Design the frame that holds a rover's arm deck above its electronics. The datum is the chassis top at mid-wheelbase: x forward, y left, z up.

- Chassis: screws come up from below at x -84 and 110, y ±75. The plate ends at y ±80.
- Deck: its underside lies at z = 70, with screws down at x -84 and 110, y ±49. Two screw tips stick out 1.5 mm below it at x -84.5, y ±29.
- Keep clear: a circuit board out to y = 69.5 at x 16 to 122, and packs up to z = 57 that slide out to the right at x -189 to -93 and -75 to 31. Also the steering's drag link, which swings at x 77 to 172, y -61 to -47, with screw heads up to z = 58.9. And two braces along the middle, whose ribs, 3 mm wide at y = 0, reach z = 60 at x -165 to -44 and 44 to 165.
- A 16 mm stop button stands upright at x 88, y 84. Its thread is 10 mm long and its nut 20 mm across flats. It is struck with 50 N.
- Deck, arm and load weigh 2.9 kg; knocks of 5 g.
- Four a year.

The legs of two hoops fit the free space: one between the two packs and the others clear of the board. Each hoop is 14 mm wide and 10 thick, with its inner faces at y ±70, half a millimetre outside the board. Two side rails join the hoops at deck level. The undersides of hoops and rails, at z = 60, pass 1.1 mm over the drag link's screw heads, so they can't grow downward there. At y = 0 both hoops miss their clearance: they touch the braces' ribs, and a frame printed slightly low would ride on these instead of its feet. Each hoop must get a notch across its underside there, 5 mm wide and 1 mm deep. Even with the deck's whole 140 N (below) at one screw, the 9 mm left above it bear 1.8 N m, or 10 MPa.

At 5 g the deck presses with 140 N, or 35 N at each deck screw if they share it evenly. About 26 mm from the middle of the leg this makes 0.9 N m, and 4 MPa in the 14 x 10 section. But the arm slides along the deck and reaches out to either side: with all 140 N at one screw it is 3 N m and 13 MPa. A knock from the side puts 35 N across each leg, 65 mm from its foot to the middle of the crossbar: 2.3 N m and 10 MPa. PA12 breaks at about 45 MPa, so it still has plenty in hand.

The stop button gets a lug on the left rail. It is 10 mm thick for stiffness, but the button's thread is short, so a 28 mm recess from below leaves a 3 mm panel for the nut. A 50 N blow gives only a few MPa in the lug.

Small pits clear the two screw tips. Printing from powder gives hoops, rails and lug in one piece, with nothing to align.

The part in CadQuery (millimetres):

```python
"""Deck frame."""

import cadquery as cq

PILOT = 2.3
FLOOR_Z = 58
CHASSIS_HALF = 80
HOOP_X, HOOP_W, HOOP_T, DECK_Z = (-84, 110), 14, 10, 128
DECK_SCREW_Y = 49
SIDE_RAIL_Y = 61
RAIL_Y = 29
RAIL_START = -172
RAIL_PITCH = 25
RAIL_HOLES = 11
RAIL_SCREWS = [RAIL_START + RAIL_PITCH * (k + 0.5) for k in range(RAIL_HOLES)]
STOP_BUTTON, STOP_PANEL = (88, 84), 3  # upright beside the deck, under the open sky
BOTH = (-1, 1)

HOOP_FEET = [(x, s * (CHASSIS_HALF - HOOP_T / 2)) for x in HOOP_X for s in BOTH]
DECK_SCREWS = [(x, s * DECK_SCREW_Y) for x in HOOP_X for s in BOTH]
DECK_TAPPED = [(x, s * RAIL_Y) for x in RAIL_SCREWS for s in BOTH]

high, (u, v) = DECK_Z - FLOOR_Z, STOP_BUTTON


def arch(x, width, half, height, r):
    """A block standing on the floor, centred on x, with rounded top corners."""
    return (
        cq.Workplane("XY", origin=(x, 0, 0))
        .box(width, 2 * half, height, centered=(True, True, False))
        .edges("|X and >Z")
        .fillet(r)
    )


def hoop(x, width, half):
    return arch(x, width, half, high, 14).cut(arch(x, width, CHASSIS_HALF - HOOP_T, high - HOOP_T, 4))


# side rails
frame = (
    cq.Workplane("XY", origin=(sum(HOOP_X) / 2, 0, high - HOOP_T))
    .pushPoints([(0, s * SIDE_RAIL_Y) for s in BOTH])
    .rect(HOOP_X[1] - HOOP_X[0], HOOP_T)
    .extrude(HOOP_T)
)

for x in HOOP_X:
    frame = frame.union(hoop(x, 1, CHASSIS_HALF - 0.8))  # a seam runs down each leg
    for side in BOTH:
        frame = frame.union(hoop(x + side * (HOOP_W / 2 + 0.5) / 2, HOOP_W / 2 - 0.5, CHASSIS_HALF))

# for the stop button
lug = (
    cq.Workplane("XY", origin=(0, 0, high - HOOP_T))
    .moveTo(u + 17, v)
    .threePointArc((u, v + 17), (u - 17, v))
    .lineTo(u - 17, SIDE_RAIL_Y)
    .tangentArcPoint((u - 15, SIDE_RAIL_Y - 2), relative=False)
    .lineTo(u + 15, SIDE_RAIL_Y - 2)
    .tangentArcPoint((u + 17, SIDE_RAIL_Y), relative=False)
    .close()
    .extrude(HOOP_T)
)
frame = frame.union(lug)

top = cq.Workplane("XY", origin=(0, 0, high))
underside = cq.Workplane("XY", origin=(0, 0, high - HOOP_T))
frame = (
    frame.copyWorkplane(top)
    .pushPoints([STOP_BUTTON])
    .hole(16.2, HOOP_T)
    .copyWorkplane(underside)
    .pushPoints([STOP_BUTTON])
    .circle(28 / 2)
    .cutBlind(HOOP_T - STOP_PANEL)
    .copyWorkplane(cq.Workplane("XY"))
    .pushPoints(HOOP_FEET)
    .circle(PILOT / 2)
    .cutBlind(14)
    .copyWorkplane(top)
    .pushPoints(DECK_SCREWS)
    .hole(PILOT, 8)
    .copyWorkplane(top)
    .pushPoints([(x, y) for x, y in DECK_TAPPED if abs(x - HOOP_X[0]) < HOOP_W / 2])
    .hole(5, 3)  # over the tips of two rail screws
)

result = frame
```
